A needle valve's packing is tightened by a nut on the valve's M14 x 1 neck, just in front of a control panel. Take the top of the packing follower as datum: a ring 9.9 mm across that stands 1 mm proud of the neck's rim. The nut presses on this ring and must be able to follow it down by that 1 mm as the packing wears.

The valve's 5.96 mm stem passes through and turns freely. Below, a panel nut, 17 mm across flats, ends 7.5 mm under the datum; above, the back of a 35 mm knob begins 3.5 mm over it. Users retighten the nut with a spanner from the side if a stem leaks. Two valves per oven make 1,600 a year.

The nut is a cap: a thread that pulls on the neck and a floor that pushes on the follower. It is turned from brass hexagon bar of 17 mm, so one spanner fits both this and the panel nut.

It reaches 6.5 mm below the follower's top, which leaves 1 mm to the panel nut, just the travel that wear may need. The floor is 2.5 mm thick and ends 1 mm short of the knob.

Under the floor, the bore is relieved to 14.3 mm for 1.5 mm. The threading tool runs out there, and the neck's rim can enter as the nut follows the packing down. That leaves 5 mm of thread, or five turns.

The stem's hole is 6.4 mm, so the nut never touches the stem; the follower guides instead.

The part in OpenSCAD (millimetres):

```openscad
// Gland nut. z = 0 bears on the follower, which stands 1 proud of the bonnet to take up wear

$fn = 96;

MOUTH = 0.3;
BONNET_D = 14;
GLAND_FLATS = 17;
GLAND_THREAD = 6.5;
GLAND_CAP = 2.5;
GLAND_BORE = 6.4;
GLAND_RELIEF = [14.3, 1.5];  // diameter, depth
eps = 0.01;

module bore(d, start, end) {
    translate([0, 0, start])
        cylinder(d = d, h = end - start);
}

// A hexagon with its corners turned off at 28 degrees.
module hex_blank(flats, start, end) {
    corner = flats * 0.6;
    edge = flats * 0.058;
    intersection() {
        rotate_extrude()
            polygon([
                [0, start],
                [flats * 0.49, start],
                [corner, start + edge],
                [corner, end - edge],
                [flats * 0.49, end],
                [0, end]
            ]);
        translate([0, 0, start - eps])
            linear_extrude(end - start + 2 * eps)
                circle(r = flats / sqrt(3), $fn = 6);
    }
}

difference() {
    hex_blank(GLAND_FLATS, -GLAND_THREAD, GLAND_CAP);
    bore(BONNET_D, -GLAND_THREAD - eps, 0);
    // chamfered mouth
    translate([0, 0, -GLAND_THREAD - eps])
        cylinder(r1 = BONNET_D / 2 + MOUTH + eps, r2 = BONNET_D / 2 - eps, h = MOUTH + 2 * eps);
    bore(GLAND_RELIEF[0], -GLAND_RELIEF[1], 0);
    bore(GLAND_BORE, -eps, GLAND_CAP + eps);
}
```
